This piece carries a robot's shoulder and covers its base belt. Datum: base axis and your underside; x to the rear, z up; mm.

- Below, a 324 disc: eight M6 screws come up at r 152, every 30° from 75° to 285°. M8 threads at r 149, ±45°. 8 mm pins at (0, ±150).
- In the disc, twelve M8 on a 124 circle, every 30° from 15°, driven into the reducer's carrier after you are fitted. A 6 mm gauge pin enters the disc from above at (0, 132), to set the swing's zero.
- On z = 51, two braces: M8 threads at (-130, ±15) and (87.5, ±15); pins at (-130, 0) and (87.5, 0).
- Servo at x = 180, shaft down: pilot 120, M8 on 157, 5 of belt adjustment, 132 square nut plate beneath.
- Pulleys 80 across, up to z = 31.5.
- Rear guard: M4 at (170, ±88), (238, ±76). End plate at x = 252: M4 at y ±35, ±70, z = 46.
- Cables rise centrally and leave forward.

Shoulder peak: 1,750 N m. 24 a year.

The peak torque becomes a couple between the braces: 1,750 / 0.2175 = 8 kN, up on one and down on the other. A casting would need a pattern for 24 pieces, so this is milled from 6061 plate, with pockets open to one side.

It is a disc, 316 mm across and 51 mm high, including a 10 mm deck. The front stays solid beneath the forward brace. A 96 mm belt way clears the 80 mm pulleys by 8 mm a side. The 18 mm rim takes the M6 threads.

The deck runs on as a shelf to x = 252, with hollow flanks. Its slots let the servo slide 5 mm.

Holes of 14 mm pass the 13 mm heads of the disc's screws. One more, at (0, 132), lets the gauge pin through. A slot 56 mm wide lets the cables out forward. One pin sits in a round hole and the other in a slot, so their spacing need not be exact.

The part in CadQuery (millimetres):

```python
"""Turret housing."""

import math
import cadquery as cq

SHOULDER_X = -175
SLIP = 0.02  # play of a bearing ring or dowel that is pushed home by hand
PITCH = {3: 0.5, 4: 0.7, 5: 0.8, 6: 1, 8: 1.25}
CORE = {3: 2.5, 4: 3.3, 5: 4.2, 6: 5, 8: 6.8}
CLEAR = {3: 3.4, 4: 4.5, 5: 5.5, 6: 6.6, 8: 9}
SPOT = {3: 6.5, 4: 8, 5: 10, 6: 11, 8: 14}  # counterbores
HOUSING_D, HOUSING_H, DECK_T = 316, 51, 10
SHELF_END, SHELF_HALF, SHELF_R = 252, 89, 340
SHELF_FROM = 80
BASE_CENTRES = 180
MOTOR_TRAVEL = 5  # of each large servo in its slots, to tension the belt
NUT_WAY_FROM = 110
NUT_WAY_W = 142
BELT_WAY, HOUSING_RIM, HOUSING_PCD, HOUSING_DOWELS = 96, 18, 304, 300
DOWEL_DEPTH, DOWEL_SLOT = 14, 1  # the housing sits on one dowel by a hole, and is clocked on the other by a slot so much longer than wide
CHAMBER_R, CHAMBER_WALL, DECK_HOLE, CARRIER_TURN = 72, 12, 14, 15  # the driver reaches the carrier screws through the deck
DECK_SCREW_R, DECK_SCREW_ANGLE, DECK_SCREW_SINK = 149, 45, 8.5
DECK_SLOT_FROM, DECK_SLOT_TO, DECK_SLOT_W = -103, 24, 56  # cable way
SWING_GAUGE = (0, 132)
CHEEK_HEEL = (275, -80)
BACK_BRACE_W = 25
BACK_BRACE_SCREWS = [(CHEEK_HEEL[0] - BACK_BRACE_W / 2, y) for y in (-180, -152, -124)]
BRACE_FEET_X = 45
BRACE_FEET_Y = 15
MAIN_SERVO_PCD, MAIN_SERVO_PILOT = 157, 120
BASE_GEAR_OUT_PCD = 124


def polar(r, angle, centre=(0, 0)):
    return centre[0] + r * math.cos(math.radians(angle)), centre[1] + r * math.sin(math.radians(angle))


def tap(body, face, points, m, depth):
    """Blind thread, drilled three pitches deeper."""
    body = body.copyWorkplane(face).pushPoints(points).circle(m / 2).cutBlind(depth)
    return body.copyWorkplane(face).pushPoints(points).circle(CORE[m] / 2).cutBlind(depth + 3 * PITCH[m])


HOUSING_SCREWS = [polar(HOUSING_PCD / 2, angle) for angle in range(75, 286, 30)]
DECK_SCREWS = [polar(DECK_SCREW_R, side * DECK_SCREW_ANGLE) for side in (-1, 1)]
CARRIER_SCREWS = [polar(BASE_GEAR_OUT_PCD / 2, CARRIER_TURN + 30 * k) for k in range(12)]
DECK_HOLES = [SWING_GAUGE, *[(x, y) for x, y in CARRIER_SCREWS if x > 0 or abs(y) > DECK_SLOT_W / 2]]
SERVO_SCREWS = [polar(MAIN_SERVO_PCD / 2, 45 + 90 * k, (BASE_CENTRES, 0)) for k in range(4)]
SHELF_SCREWS = [(x, side * y) for x, y in ((170, 88), (238, 76)) for side in (-1, 1)]
SHELF_END_SCREWS = (-70, -35, 35, 70)
FRONT_FEET = [(SHOULDER_X + BRACE_FEET_X, side * BRACE_FEET_Y) for side in (-1, 1)]
BACK_FEET = [(SHOULDER_X + BACK_BRACE_SCREWS[0][0], side * BRACE_FEET_Y) for side in (-1, 1)]
FOOT_DOWELS = [(x, 0) for x, _ in (FRONT_FEET[0], BACK_FEET[0])]
FRONT_FEET_SINK = 25

below = HOUSING_H - DECK_T
base = cq.Workplane("XY")
ceiling = cq.Workplane("XY", origin=(0, 0, below))
deck = cq.Workplane("XY", origin=(0, 0, HOUSING_H))
shelf_end = cq.Workplane(cq.Plane(origin=(SHELF_END, 0, below + DECK_T / 2), xDir=(0, 1, 0), normal=(-1, 0, 0)))

# The motor shelf with its two hollow flanks
flanks = (
    ceiling.pushPoints([(SHELF_END, side * (SHELF_HALF + SHELF_R)) for side in (-1, 1)])
    .circle(SHELF_R)
    .extrude(DECK_T)
)
shelf = (
    cq.Workplane("XY", origin=(SHELF_FROM, 0, below))
    .box(SHELF_END - SHELF_FROM, HOUSING_D, DECK_T, centered=(False, True, False))
    .cut(flanks)
)

# Pockets, chamber, belt way and nut way, all open below
pockets = (
    cq.Workplane("XY")
    .circle(HOUSING_D / 2 - HOUSING_RIM)
    .extrude(below)
    .cut(cq.Workplane("XY").box(HOUSING_D, BELT_WAY + 30, below, centered=(True, True, False)))
    .cut(cq.Workplane("XY").circle(CHAMBER_R + CHAMBER_WALL).extrude(below))
    .edges("|Z")
    .fillet(14)
)
chamber = cq.Workplane("XY").circle(CHAMBER_R).extrude(below)
belt_way = (
    cq.Workplane("XY")
    .center(BASE_CENTRES / 2, 0)
    .slot2D(BASE_CENTRES + BELT_WAY, BELT_WAY)
    .extrude(below)
)
nut_way = (
    cq.Workplane("XY", origin=(NUT_WAY_FROM, 0, 0))
    .box(BASE_CENTRES, NUT_WAY_W, below, centered=(False, True, False))
    .edges("|Z")
    .fillet(11)
)
cable_way = (
    cq.Workplane("XY", origin=((DECK_SLOT_FROM + DECK_SLOT_TO) / 2, 0, below - 1))
    .box(DECK_SLOT_TO - DECK_SLOT_FROM, DECK_SLOT_W, DECK_T + 1, centered=(True, True, False))
    .edges("|Z")
    .fillet(10)
)

housing = (
    cq.Workplane("XY")
    .circle(HOUSING_D / 2)
    .extrude(HOUSING_H)
    .union(shelf)
    .cut(pockets)
    .cut(chamber)
    .cut(belt_way)
    .cut(nut_way)
    .cut(cable_way)
)

# Slots for a large servo's pilot and screws; they run along the belt.
pilot = MAIN_SERVO_PILOT + 0.6
housing = (
    housing.copyWorkplane(ceiling)
    .pushPoints([(BASE_CENTRES, 0)])
    .slot2D(MOTOR_TRAVEL + pilot, pilot)
    .cutBlind(DECK_T)
    .copyWorkplane(ceiling)
    .pushPoints(SERVO_SCREWS)
    .slot2D(MOTOR_TRAVEL + CLEAR[8], CLEAR[8])
    .cutBlind(DECK_T)
)

# Holes from the deck
housing = housing.copyWorkplane(deck).pushPoints(FOOT_DOWELS).hole(8, DECK_T + 1)
housing = housing.copyWorkplane(deck).pushPoints(DECK_HOLES).hole(DECK_HOLE, DECK_T)
housing = housing.copyWorkplane(deck).pushPoints(DECK_SCREWS).cboreHole(CLEAR[8], SPOT[8], DECK_SCREW_SINK)
housing = housing.copyWorkplane(deck).pushPoints(BACK_FEET).hole(CLEAR[8], DECK_T)

# Holes from below; the dowel slot points at the other dowel, so that their distance is free.
housing = tap(housing, base, HOUSING_SCREWS, 6, 15)
housing = (
    housing.copyWorkplane(base)
    .pushPoints([(0, HOUSING_DOWELS / 2)])
    .circle(8 / 2)
    .cutBlind(DOWEL_DEPTH)
    .copyWorkplane(base)
    .pushPoints([(0, -HOUSING_DOWELS / 2)])
    .slot2D(DOWEL_SLOT + 8 + SLIP, 8 + SLIP, 90)
    .cutBlind(DOWEL_DEPTH)
    .copyWorkplane(base)
    .pushPoints(FRONT_FEET)
    .circle(CLEAR[8] / 2)
    .cutBlind(HOUSING_H)
    .copyWorkplane(base)
    .pushPoints(FRONT_FEET)
    .circle(SPOT[8] / 2)
    .cutBlind(FRONT_FEET_SINK)
)

# Threads in the shelf
housing = tap(housing, ceiling, SHELF_SCREWS, 4, 6)
housing = tap(housing, shelf_end, [(y, 0) for y in SHELF_END_SCREWS], 4, 8)

result = housing
```
